Job: join a robot hand to the spigot on its arm, and hold the power socket. z counts from the arm's face, y points to the back of the hand.

Below, the spigot is 39.94 mm across and ends at z 11; its flange's face is at z 2.5. It has four radial M3 threads at 45° to the axes, z 6.8. A notch in its back, 10.1 mm wide and open from z 5.5 up, takes the socket's barrel, which reaches 12 mm in from its flange.

Above, two pieces stand at z 20. The palm frame has M3 threads at (±9.5, 2.5) and (±9.5, 9.5) and 2 mm dowels at (±11.5, 6). The thumb's mount has M3 threads at (-11.9, -4.5) and (3.0, -14.0) and dowels at (-9.7, -12.7) and (1.5, -9.0). The palm's covers start there, about 44.5 mm across.

The socket has an M10 × 0.75 thread and a 13 mm flange, and points backward at z 11. Its lead, with a plug 9 mm wide, goes up into the palm.

The hand bends the top face with 14 N m. Make 1,000 a year.

Everything here is arranged round one axis except the holes, so the neck is turned from 6061-T6, then drilled and milled, and anodised.

A 40 mm bore slides on the spigot with 0.06 mm of play. The outside is 49 mm, which leaves a 4.5 mm wall: enough to sink the heads of the four radial M3 screws. Above them it narrows in a curve to 44.5 mm and runs hollow into the covers.

The top is a 3 mm plate with six 3.4 mm screw holes. The dowels are pressed into it at 1.98 mm and place both upper pieces, so the screws only clamp. An 11 mm hole in the middle passes the lead with its plug on.

For the socket I mill a flat 13.5 mm across at y 23. From there to the bore 3 mm of wall remain, four pitches of the fine thread.

CAD program (CadQuery, mm):

```python
"""Wrist neck."""

import math
import cadquery as cq

SCREW = 3
CLEAR = 3.4
SUNK_HEAD = 1.65  # DIN 965: high
PIN = 2
TIGHT = -0.02
LEAD_IN = 0.3  # at the mouth of a fit
SWING_AT = (-19, -25)
SPREAD = 17
MOUNT_SCREWS, MOUNT_PINS = [(-12.8, -17.5), (-24.3, -4.1)], [(-12.5, -9), (-24.3, -9.3)]
FOOT_SCREWS = [(x, y) for x in (-9.5, 9.5) for y in (2.5, 9.5)]
FOOT_PINS = [(-11.5, 6), (11.5, 6)]
NECK_D, NECK_TOP_D, NECK_KNEE, NECK_R, WRIST_Z = 49, 44.5, 9.5, 20, 20
NECK_BLEND, NECK_BLEND_R = (46, 17), 8  # from this diameter and height the shoulder runs hollow into the palm
FLANGE_T = 2.5
NECK_TOP_T, NECK_ROOM, NECK_HOLE = 3, 38, 11
SPIGOT_D = 40
RADIAL_Z, RADIAL_TURNS = 6.8, (45, 135, 225, 315)
PORT_Y = 23
PORT_Z = 11
M8_THREAD = 10
M8_FLANGE = 13


def arc_middle(a, b, radius):
    """The middle of an arc from a to b that bulges to the right of its way, or to the left if the radius is negative."""
    dx, dy = b[0] - a[0], b[1] - a[1]
    length = math.hypot(dx, dy)
    rise = radius * (1 - math.sqrt(1 - (length / (2 * radius)) ** 2))
    return (a[0] + b[0]) / 2 + dy / length * rise, (a[1] + b[1]) / 2 - dx / length * rise


SWING = cq.Location((*SWING_AT, 0), (0, 0, 1), 180 + SPREAD)


def swung(spots):
    return [(SWING * cq.Location((x, y, 0))).toTuple()[0][:2] for x, y in spots]


WRIST_SCREWS_AT = FOOT_SCREWS + swung(MOUNT_SCREWS)
LOCATING_PINS_AT = FOOT_PINS + swung(MOUNT_PINS)

knee = (NECK_D / 2, NECK_KNEE)
blend = (NECK_BLEND[0] / 2, NECK_BLEND[1])
rim = (NECK_TOP_D / 2, WRIST_Z)

neck = (
    cq.Workplane("XZ")
    .moveTo((SPIGOT_D + 1) / 2, FLANGE_T)
    .lineTo(NECK_D / 2 - 0.3, FLANGE_T)
    .lineTo(NECK_D / 2, FLANGE_T + 0.3)
    .lineTo(*knee)
    .threePointArc(arc_middle(knee, blend, NECK_R), blend)
    .threePointArc(arc_middle(blend, rim, -NECK_BLEND_R), rim)
    .lineTo(NECK_HOLE / 2, WRIST_Z)
    .lineTo(NECK_HOLE / 2, WRIST_Z - NECK_TOP_T)
    .lineTo(NECK_ROOM / 2, WRIST_Z - NECK_TOP_T)
    .lineTo(SPIGOT_D / 2, WRIST_Z - NECK_TOP_T - 1)
    .lineTo(SPIGOT_D / 2, FLANGE_T + 0.5)
    .close()
    .revolve(360, (0, 0, 0), (0, 1, 0))
)

# Wrist screws and locating pins
top = cq.Workplane("XY", origin=(0, 0, WRIST_Z))
neck = neck.copyWorkplane(top).pushPoints(WRIST_SCREWS_AT).hole(CLEAR, NECK_TOP_T)
neck = neck.copyWorkplane(top).pushPoints(LOCATING_PINS_AT).cskHole(PIN + TIGHT, PIN + LEAD_IN, 90, NECK_TOP_T)

# Radial screws, their countersinks begun 0.3 outside the mouth
mouth = SCREW + 2 * SUNK_HEAD + 0.1
mouth_r = NECK_D / 2 - 0.15
for turn in RADIAL_TURNS:
    c, s = math.cos(math.radians(turn)), math.sin(math.radians(turn))
    r = mouth_r + 0.3
    side = cq.Workplane(cq.Plane(origin=(r * c, r * s, RADIAL_Z), xDir=(0, 0, 1), normal=(c, s, 0)))
    neck = (
        neck.copyWorkplane(side)
        .pushPoints([(0, 0)])
        .cskHole(CLEAR, mouth + 0.6, 90, (NECK_D - SPIGOT_D) / 2 + 0.5)
    )

# Port: a flat seat for the flange and the thread behind it
port = cq.Workplane("XZ", origin=(0, PORT_Y, PORT_Z))
neck = neck.cut(port.circle((M8_FLANGE + 0.5) / 2).extrude(PORT_Y - NECK_D / 2 - 1))
neck = neck.cut(port.circle(M8_THREAD / 2).extrude(4.5))

result = neck
```
